Job: close the cable outlet on a motor's encoder cover, and press a rubber bush onto the cable and the cover. Datum: the outlet's flat face, where the cable's axis crosses it at a right angle.

- Face: about 13.5 mm long, 23 wide at one end and 20.5 at the other. The cable's axis lies 6.2 from the wide end. The edge of another seal adds 1 mm at the wide end, to be covered too. The cover's sides should run on without a step: going outward, both ends lean toward the cable by 35 degrees, and the flanks by 7.
- Cable: 6.2 mm.
- Bush: a flange 16.6 x 11.6 mm and 1.0 thick, to be held at 0.8, with a notch 2.4 wide in each short side where a screw passes. On it stands a nose 1.9 mm high, 8.5 across at its root, tapering by 5 degrees a side.
- Ferrule: 7 mm square, crimped on the cable right behind the bush. The cap must hold it when the cable is pulled outward.
- Fixing points: 1.6 mm pilot holes, 4.9 deep, at 8.4 either side of the cable, for 2 x 7 mm tapping screws with 4 mm heads.
- Splash water, and cable movement in service.
- Another cover stands 0.5 mm beyond that other seal's edge, and leans over the face much as the wide end does.
- One a motor, 50,000 a year.

Both sealing actions come from one hollow in the underside. A recess 0.8 deep takes the bush's flange and squeezes it by 0.2 mm when the cap meets the cover. Beyond it, a tapered hole starts at 8.3 mm, 0.2 smaller than the bush's nose, and so presses the nose inward onto the cable.

The cap is 4 mm thick: 2.8 for the bush and 1.2 for the end wall, whose 6.4 mm hole guides the cable. A cable that moves would chafe on a sharp outer rim, so the rim is rounded to 0.5 mm, which leaves 0.7 mm of the hole straight.

A pull on the cable reaches the end wall through the ferrule and the bush. The ferrule, 7 mm square, can't pass the hole, and a pull of 100 N would put 50 N on each screw, or 2 MPa over its 26 mm² of thread in the plastic.

The screws sit on seats 2.8 above the face, which puts 4.2 mm of thread into the 4.9 mm pilots. Their notches open sideways, so a driver reaches them beside the cable. The heads stand 0.4 proud.

The outside continues the cover's tapering sides, with edges rounded to 1 mm. PBT-GF30 matches the cover, and every hollow opens along the cable's axis, so a plain two-part mould makes it.

CAD program (CadQuery, mm):

```python
"""Cable cap. It continues the hump, the raised part of the encoder cover round the outlet, beyond the seam, which is the outlet's face.

Its origin is the datum; +Z points outward along the cable, and +Y toward the face's wide end. The hump, SEAM and BACK are set out in the motor's own axes, with Z along its shaft."""

from math import cos, radians, sin, tan
import cadquery as cq

SCREW_X, SCREW_Y = 9.5, 16
LOBE_R = 2.7
FLAT_Y = SCREW_Y + LOBE_R
CORE_DRAFT = 3
COVER_L = 26.9
GASKET_GAP = 0.8
Z_REAR = COVER_L + GASKET_GAP
POST_HOLE = 2.4
MOULD_DRAFT = 0.6
COVER_EDGE = 1
HUMP_HALF, HUMP_KNEE, HUMP_LEAN, HUMP_TOP = SCREW_X + LOBE_R, 18, 9, 33
HUMP_REAR_Y, HUMP_SLOPE = 23.8, 20
CABLE_Y, CABLE_Z, CABLE_TILT = 25.4, 21.8, 35  # where the cable passes the seam
CAP_T, CAP_SCREW_X, CAP_SEAT, CAP_NOTCH_W = 4, 8.4, 2.8, 4.8
CABLE_HOLE, CABLE_RIM = 6.4, 0.5
BUSH_FLANGE = (16.6, 11.6)
BUSH_D = 8.3
BUSH_H = 2
BUSH_TAPER = 5
SEAM = cq.Plane((0, CABLE_Y, CABLE_Z), xDir=(-1, 0, 0), normal=(0, cos(radians(CABLE_TILT)), sin(radians(CABLE_TILT))))
BACK = cq.Plane((0, HUMP_REAR_Y, 0), xDir=(-1, 0, 0), normal=(0, cos(radians(HUMP_SLOPE)), -sin(radians(HUMP_SLOPE))))


def slope(angle):
    return tan(radians(angle))


def both_sides(points):
    """A symmetric outline from its right half."""
    return points + [(-x, y) for x, y in reversed(points) if x]


hump = (
    cq.Workplane(cq.Plane((0, 0, Z_REAR), xDir=(-1, 0, 0), normal=(0, 0, -1)))
    .polyline(both_sides([(HUMP_HALF, FLAT_Y / 2), (HUMP_HALF, HUMP_KNEE), (HUMP_HALF - (HUMP_TOP - HUMP_KNEE) * slope(HUMP_LEAN), HUMP_TOP)]))
    .close()
    .extrude(Z_REAR, taper=MOULD_DRAFT)
    .cut(cq.Workplane(BACK).rect(100, 100).extrude(50))
)

from_seam = cq.Location(SEAM).inverse
part = (
    cq.Workplane(obj=hump.val().moved(from_seam))
    .intersect(cq.Workplane("XY", origin=(0, 0, -COVER_EDGE)).rect(40, 40).extrude(COVER_EDGE + CAP_T))
    .edges("not <Z")
    .fillet(COVER_EDGE)
    .cut(cq.Workplane("XY").rect(40, 40).extrude(-2 * COVER_EDGE))
)

# Round-ended notches that open outward
notches = (
    cq.Workplane("XY", origin=(0, 0, CAP_SEAT))
    .pushPoints([(side * (CAP_SCREW_X + CAP_NOTCH_W / 2), 0) for side in (1, -1)])
    .slot2D(2 * CAP_NOTCH_W, CAP_NOTCH_W)
    .extrude(CAP_T, taper=-CORE_DRAFT)
)
part = part.cut(notches)

# Room for the bush
flange = (
    cq.Workplane("XY")
    .rect(BUSH_FLANGE[0] + 0.4, BUSH_FLANGE[1] + 0.3)
    .extrude(GASKET_GAP)
    .edges("|Z")
    .fillet(1.7)
)
bush = cq.Workplane("XY", origin=(0, 0, GASKET_GAP)).circle(BUSH_D / 2).extrude(BUSH_H, taper=BUSH_TAPER)
part = part.cut(flange).cut(bush).cut(cq.Workplane("XY").circle(CABLE_HOLE / 2).extrude(CAP_T))

# The hole's outer rim is rounded, as the cable moves against it
part = part.faces(">Z").edges(cq.selectors.RadiusNthSelector(-1)).fillet(CABLE_RIM)

result = part.cut(
    cq.Workplane("XY")
    .pushPoints([(-CAP_SCREW_X, 0), (CAP_SCREW_X, 0)])
    .circle(POST_HOLE / 2)
    .extrude(CAP_T)
)
```
